The front of a toy quadcopter needs a white face that carries its two lamps. Datum: centreline x 0, y aft, z from the ground.

The nose skin runs flat at y −73.8 out to x ±13, then straight back to (±26, −62.5), leaning inward 1.5° as it rises. The opening has its corners (x, z) at (±24.7, 14.5), (±24.5, 22.2), (±21.7, 25.7) and (±13, 22.6). A chin 1.2 mm thick on the lower shell fills it within x ±18.4 up to z 17.7. Shell ribs stand 1.6 mm behind the skin above the chin, 2.55 mm behind it where the chin is, and 1.55 mm behind it outboard of x ±23.7, up to z 19.5. From there in to x ±22 these outer ribs are flat at y −62.3, behind the lamps' flanges. A camera needs x ±8.4 clear up to z 15.6.

The lamps are 3 mm LEDs at x ±21.3, z 18.7, looking forward, with the front of their 3.8 mm flanges at y −63.6. A trim ring with a 2.4 mm plug goes in at x 0, z 20.2. The shells close around the piece from above and below. Quantity: 200,000 a year.

The shells can trap this piece, so it needs no screws. I make it a 1.4 mm band of white ABS that follows the nose, with a gap along the edges above the seam that grows from 0.15 mm at the rearmost ends to 0.26 mm at the front, because the edges have draft. A 1 mm flange on each side of the camera reaches down behind the chin. Chin in front and ribs behind then hold the strip fore and aft.

Each lamp sits in a 5.9 mm boss. Its bore is 2.96 mm and grips the LED over 1.8 mm, with a 4 mm counterbore behind for the flange. In front the bore opens to a 4.1 mm bowl, whose white wall throws light forward. Outboard of x ±22.5 the slanting skin lies behind the bowl's floor, so the bowl has no wall there and the lamp also shines sideways.

The trim ring gets a 2.5 mm hole, leaving 0.05 mm all round for cement.

Injection moulding suits the wrapped shape. I draw it along the lamps' axes, so that bores, bowls and the centre hole all come from plain pins and no slide is needed. Left plain, the strip's edges, the flanges' ends and the outsides of the bosses would run parallel to that line, with no draft at all, and would scrape along the steel. So they have 0.5°, taken off the plastic. The edges narrow forward, into the front half of the tool, because the flanges stand behind those over the chin; flanges and bosses narrow backward, into the rear half.

The part in FreeCAD (millimetres):

```python
"""Light strip."""

import math
import FreeCAD as App
import Part
from FreeCAD import Vector

THIN = 1.0  # the flanges of this strip
DRAFT, EDGE_DRAFT = 1.5, 0.5  # the nose's skin; edges, flanges and bosses, along the lamps' axes
SNUG = 0.04
SLIP, CEMENT = 0.15, 0.05  # on each side: between mouldings that locate each other, and in a cemented seat
SEAM = 14.5
BELT = 23
NOSE_Y, PANEL_Y = -73.8, 37.5
BODY_PLAN = [(13, NOSE_Y), (26, -62.5), (30, -33.5), (22, -21.5), (19, PANEL_Y)]
BARREL_BORE = 2.4
BARREL_Z = 20.2
CHIN_X = 18.4
CHIN_Z = 17.7
STRIP_EDGE, STRIP_T = [(24.7, SEAM), (24.5, 22.2), (21.7, 25.7), (13, 22.6)], 1.4  # x, z round the light strip
LAMP_X, LAMP_Y, LAMP_Z, LAMP_D = 21.3, -63.6, 18.7, 3  # LED 3
BOWL_D, BOWL_Y = 4.1, -65.4  # the reflector round it
CAMERA_W = 16
CAMERA_H = 10
CAMERA_Z = 10.5
BAY_X = CAMERA_W / 2 + 0.4
BAY_TOP = CAMERA_Z + CAMERA_H / 2 + 0.05


def slope(angle):
    return math.tan(math.radians(angle))


def both_sides(points):
    """The points of a right half, and those of the left half after them."""
    return [*points, *((-x, y) for x, y in reversed(points))]


def inset(points, by):
    """An anticlockwise polygon with its sides moved inward, all by one distance or each by its own."""
    corners = [Vector(x, y, 0) for x, y in points]
    lines = []
    for k, (a, b) in enumerate(zip(corners, corners[1:] + corners[:1])):
        inward = Vector(a.y - b.y, b.x - a.x, 0)
        inward.normalize()
        lines.append((inward.x, inward.y, inward.dot(a) + (by[k] if isinstance(by, list) else by)))
    return [((e * d - b * f) / (a * d - b * c), (a * f - e * c) / (a * d - b * c)) for (a, b, e), (c, d, f) in zip(lines[-1:] + lines, lines)]


def faceted(low, high):
    """The flat-sided solid between two polygons."""
    sides = [[low[k - 1], low[k], high[k], high[k - 1]] for k in range(len(low))]
    faces = [Part.Face(Part.makePolygon(corners + corners[:1])) for corners in (low, *sides, high)]
    return Part.Solid(Part.Shell(faces))


def rod(start, way, length, d):
    return Part.makeCylinder(d / 2, length, Vector(*start), Vector(*way))


def pair(shape):
    return [shape, shape.mirror(Vector(0, 0, 0), Vector(1, 0, 0))]


BODY = both_sides(BODY_PLAN)


def upright(depth, z):
    """How far the drafted side stands inside the plan at this height."""
    return depth + abs(z - SEAM) * slope(DRAFT)


def canopy(depth, top):
    """Nose, shoulders and waist above the seam."""
    return faceted(*([Vector(x, y, z) for x, y in inset(BODY, upright(depth, z))] for z in (SEAM, top)))


def along_draw(points, root, tip):
    """A block inside an outline of (x, z), which narrows by the draft from y = root to y = tip."""
    narrowed = inset(points, abs(tip - root) * slope(EDGE_DRAFT))
    return faceted([Vector(x, root, z) for x, z in points], [Vector(x, tip, z) for x, z in narrowed])


def nose_band(near, far, top):
    """A wall that follows the nose between two depths."""
    return canopy(near, top).cut(canopy(far, top))


def lamp_bowls():
    return pair(rod((LAMP_X, BOWL_Y, LAMP_Z), (0, -1, 0), 5, BOWL_D))


def make_light_strip():
    window = both_sides([(CHIN_X, CHIN_Z), (CHIN_X, SEAM), *STRIP_EDGE])
    flange = [(BAY_X, BAY_TOP + 0.4), (CHIN_X + 1.5, BAY_TOP + 0.4), (CHIN_X + 1.5, CHIN_Z + 1), (BAY_X, CHIN_Z + 1)]
    ahead = lambda y, length, d: pair(rod((LAMP_X, y, LAMP_Z), (0, -1, 0), length, d))
    wide = (BOWL_D + 1.9) / 2
    boss = Part.makeCone(wide - 8 * slope(EDGE_DRAFT), wide, 8, Vector(LAMP_X, LAMP_Y, LAMP_Z), Vector(0, -1, 0))
    strip = nose_band(0, STRIP_T, BELT + 4)
    # The edges narrow forward
    gaps = [SLIP if a[1] > SEAM or b[1] > SEAM else 0.04 for a, b in zip(window, window[1:] + window[:1])]
    strip = strip.common(along_draw(inset(window, gaps), -61.6, -80))
    # A flange behind the chin on each side of the camera, and the lamps' sockets; all narrow backward from the band
    flanges = pair(nose_band(STRIP_T, STRIP_T + THIN, BELT).common(along_draw(flange, NOSE_Y, -60)))
    sockets = pair(boss.common(canopy(STRIP_T, BELT)))
    strip = strip.fuse(flanges + sockets).removeSplitter()
    barrel = rod((0, NOSE_Y - 1, BARREL_Z), (0, 1, 0), 3, BARREL_BORE + 2 * CEMENT)
    for hole in [*lamp_bowls(), *ahead(LAMP_Y, 8, LAMP_D - SNUG), *ahead(LAMP_Y + 3, 3, LAMP_D + 1), barrel]:
        strip = strip.cut(hole)
    return strip.removeSplitter()


result = make_light_strip()
Part.show(result)
```
